A solid pillow block housing of glass-filled PBT is too thick to mould at once. This part fills its middle and is then moulded over. Heights are from the sole; B is the housing's mid-plane.

- It holds two flat-oval bushes, 17 x 14 outside and 14.5 high, 105 apart. Each has a 2.5 mm cross hole at height 7.25 to key it.
- Housing outside: feet 141 x 38 and 13 high at the ends; an arch of radius 34.5 about the shaft axis, at height 36.5. The arch's front and rear lean in, from 15 ahead of B and 16.5 behind at the sole to 11 and 15 at the top. Below height 36 the legs flare out from these faces, to about 37 wide at height 19. Between the feet the housing is cut back to the leaning faces over the middle 40 mm, and widens to the full 38 at 58 mm.
- Openings about that axis: a 52 mm seat; slots 55.6 across behind B; a 59 mm recess from 9 ahead of B; a 62 mm recess from 8.5 behind.
- At least 1.4 mm of cover everywhere.
- It must lock to the second moulding and share a 6.3 kN bearing load.
- Yearly need: 30,000.

I use the housing's own resin, PBT with 30% glass, so that the two shots can bond. The core is injection moulded over the bushes and parts on B, with 0.5 degree of draft each way.

A strap 133 x 30 mm runs through both feet at heights 5 to 9.5 mm. It surrounds the bushes and fills their cross holes, which span 6 to 8.5 mm. It leaves 5 mm of foot below and about 4 mm above, so the second shot is thin too.

The rear recess reaches down to 36.5 - 31 = 5.5 mm, where a straight strap would break into it. The middle therefore dips to 2 mm above the sole. It also narrows to 24 mm, since the housing's front is less than 15 mm from B there; that leaves about 2.5 mm of cover.

Legs 4.5 mm thick rise to a hoop 12 mm wide, 60 mm inside and 65 mm outside, which clears the slots by 2.2 mm. Windows between legs and hoop let the second shot lock through. The strength of the bond needs a test.

CAD program (FreeCAD, mm):

```python
"""Housing core."""

import FreeCAD as App
import Part
from FreeCAD import Vector
from math import radians, sqrt, tan

AXIS_Z, BOLT_PITCH = 36.5, 105  # pillow block 205, ISO 3228
ARCH_R = 34.5
WAIST_L = 58
WAIST_FLOOR_L = 40
PAD_H = 14.5
DRAFT = 1
SKIN = 2  # the second shot's thickness under the core
FRONT_ROOM_D, REAR_ROOM_D = 62.5, 66  # the core stays outside these round the recesses
HOOP_D, HOOP_T, HOOP_W = 60, 2.5, 12  # the core's hoop round the seat
STRAP_L, STRAP_W, STRAP_WAIST_W, STRAP_T, STRAP_Z = 133, 30, 24, 4.5, 5  # its strap through both feet
BELLY_L, BELLY_FLOOR_L, BELLY_T = 45, 32, 3  # the strap dips under the recesses
LEG_X, LEG_H, LEG_FRONT_H = 31.5, 23, 27  # legs as thick as the strap carry the hoop
SILL_Z, CORE_R = 10.5, 0.8  # of the windows between legs and hoop, through which the second shot locks on
SLOT_L, BUSH_WALL = 14, 1.5
SLOT_W = 11
KEY_D = 2.5  # cross hole that fills with plastic and keys the bush
SLOPE = tan(radians(DRAFT))
BOLTS = [(side * BOLT_PITCH / 2, 0) for side in (-1, 1)]


def make_slot(length, width):
    """An upright slot as high as the bushes, centred on the origin."""
    r = width / 2
    c = length / 2 - r
    wire = Part.Wire([
        Part.makeLine(Vector(-c, -r, 0), Vector(c, -r, 0)),
        Part.Arc(Vector(c, -r, 0), Vector(c + r, 0, 0), Vector(c, r, 0)).toShape(),
        Part.makeLine(Vector(c, r, 0), Vector(-c, r, 0)),
        Part.Arc(Vector(-c, r, 0), Vector(-c - r, 0, 0), Vector(-c, -r, 0)).toShape(),
    ])
    return Part.Face(wire).extrude(Vector(0, 0, PAD_H))


def make_bolt_bush():
    width = SLOT_W + 2 * BUSH_WALL
    bush = make_slot(SLOT_L + 2 * BUSH_WALL, width)
    key = Part.makeCylinder(KEY_D / 2, width, Vector(0, -width / 2, PAD_H / 2), Vector(0, 1, 0))
    return bush.cut(make_slot(SLOT_L, SLOT_W)).cut(key)


def round_corner(before, corner, after):
    """Centre, radius (negative in a hollow corner) and outward normals at both ends of a corner's arc."""
    n1 = Vector(0, 1, 0).cross(corner - before).normalize()
    n2 = Vector(0, 1, 0).cross(after - corner).normalize()
    r = CORE_R if n1.dot(after - corner) < 0 else -CORE_R
    return corner - (n1 + n2) * (r / (1 + n1.dot(n2))), r, n1, n2


def make_drafted(arcs, growth):
    """Half the strap's width of a profile of arcs and the lines between them, growing by growth at its end."""
    wires = []
    for y, grow in ((0, 0), (-STRAP_W / 2, growth)):
        points = [[centre + n * (r + grow) + Vector(0, y, 0) for n in (n1, (n1 + n2).normalize(), n2)]
                  for centre, r, n1, n2 in arcs]
        edges = []
        for (start, middle, end), following in zip(points, points[1:] + points[:1]):
            edges.append(Part.Arc(start, middle, end).toShape())
            if end.distanceToPoint(following[0]) > 1e-6:
                edges.append(Part.makeLine(end, following[0]))
        wires.append(Part.Wire(edges))
    return Part.makeLoft(wires, True, True)


def make_window(growth):
    """The window between the right leg and the hoop."""
    inside, floor = LEG_X - STRAP_T, SKIN + BELLY_T
    hoop_r = HOOP_D / 2 + HOOP_T
    axis = Vector(0, 0, AXIS_Z)
    # Corners that touch the hoop
    reach = hoop_r + CORE_R
    z = floor + CORE_R
    low = Vector(sqrt(reach**2 - (AXIS_Z - z)**2), 0, z)
    x = inside - CORE_R
    high = Vector(x, 0, AXIS_Z - sqrt(reach**2 - x**2))
    to_low, to_high = (axis - low).normalize(), (axis - high).normalize()
    # Corners along the strap
    points = [Vector(x, 0, z) for x, z in (
        (0, floor), ((BELLY_FLOOR_L - BELLY_T) / 2, floor), (BELLY_L / 2, SILL_Z), (inside, SILL_Z), (inside, AXIS_Z))]
    arcs = [(low, CORE_R, to_low, Vector(0, 0, -1))]
    arcs += [round_corner(*points[i - 1:i + 2]) for i in (1, 2, 3)]
    arcs += [(high, CORE_R, Vector(1, 0, 0), to_high), (axis, -hoop_r, to_high, to_low)]
    return make_drafted(arcs, growth)


def make_core_shell():
    """The shape of the first mould, without the room of the bushes."""
    top = STRAP_Z + STRAP_T
    axis, out = Vector(0, 0, AXIS_Z), Vector(0, -1, 0)

    # Strap, legs and hoop, drafted from B, which is y = 0
    taper = STRAP_W / 2 * tan(radians(DRAFT / 2))
    right = [(BELLY_FLOOR_L / 2, SKIN), (BELLY_L / 2, STRAP_Z), (STRAP_L / 2, STRAP_Z), (STRAP_L / 2, top),
             (LEG_X, top), (LEG_X, AXIS_Z)]
    points = [Vector(x, 0, z) for x, z in right + [(-x, z) for x, z in reversed(right)]]
    arcs = [round_corner(points[i - 1], points[i], points[(i + 1) % len(points)]) for i in range(len(points))]
    hoop_r = HOOP_D / 2 + HOOP_T
    hoop = Part.makeCone(hoop_r, hoop_r - taper, STRAP_W / 2, axis, out)
    seat = Part.makeCone(HOOP_D / 2, HOOP_D / 2 + taper, STRAP_W / 2, axis, out)
    window = make_window(taper)
    half = make_drafted(arcs, -taper).fuse(hoop).removeSplitter()
    half = half.cut(seat).cut(window).cut(window.mirror(Vector(0, 0, 0), Vector(1, 0, 0)))

    waist = Part.Face(Part.makePolygon([
        Vector(-WAIST_L / 2, -STRAP_W / 2, 0), Vector(WAIST_L / 2, -STRAP_W / 2, 0),
        Vector(WAIST_FLOOR_L / 2, -STRAP_WAIST_W / 2, 0), Vector(-WAIST_FLOOR_L / 2, -STRAP_WAIST_W / 2, 0),
        Vector(-WAIST_L / 2, -STRAP_W / 2, 0)]))
    half = half.cut(waist.extrude(Vector(0, 0, AXIS_Z)))
    core = half.fuse(half.mirror(Vector(0, 0, 0), Vector(0, 1, 0))).removeSplitter()

    # Room for the recesses on both sides of the hoop
    near, far = HOOP_W / 2, STRAP_W / 2
    for side, d, leg in ((-1, FRONT_ROOM_D, LEG_FRONT_H), (1, REAR_ROOM_D, LEG_H + SLOPE * HOOP_W)):
        r = d / 2
        recess = Part.makeCone(r, r + SLOPE * STRAP_W / 2, STRAP_W, Vector(0, near, AXIS_Z), Vector(0, 1, 0))
        above = Part.Face(Part.makePolygon([
            Vector(-ARCH_R, y, z) for y, z in
            ((near, leg), (far, LEG_H), (far, 2 * AXIS_Z), (near, 2 * AXIS_Z), (near, leg))]))
        above = above.extrude(Vector(2 * ARCH_R, 0, 0))
        for room in (recess, above):
            if side < 0:
                room = room.mirror(Vector(0, 0, 0), Vector(0, 1, 0))
            core = core.cut(room)
    return core.removeSplitter()


core = make_core_shell()
bush = make_bolt_bush()
slot = make_slot(SLOT_L, SLOT_W)
for x, y in BOLTS:
    core = core.cut(bush.translated(Vector(x, y, 0)))
    core = core.cut(slot.translated(Vector(x, y, 0)))

result = core.removeSplitter()
Part.show(result)
```
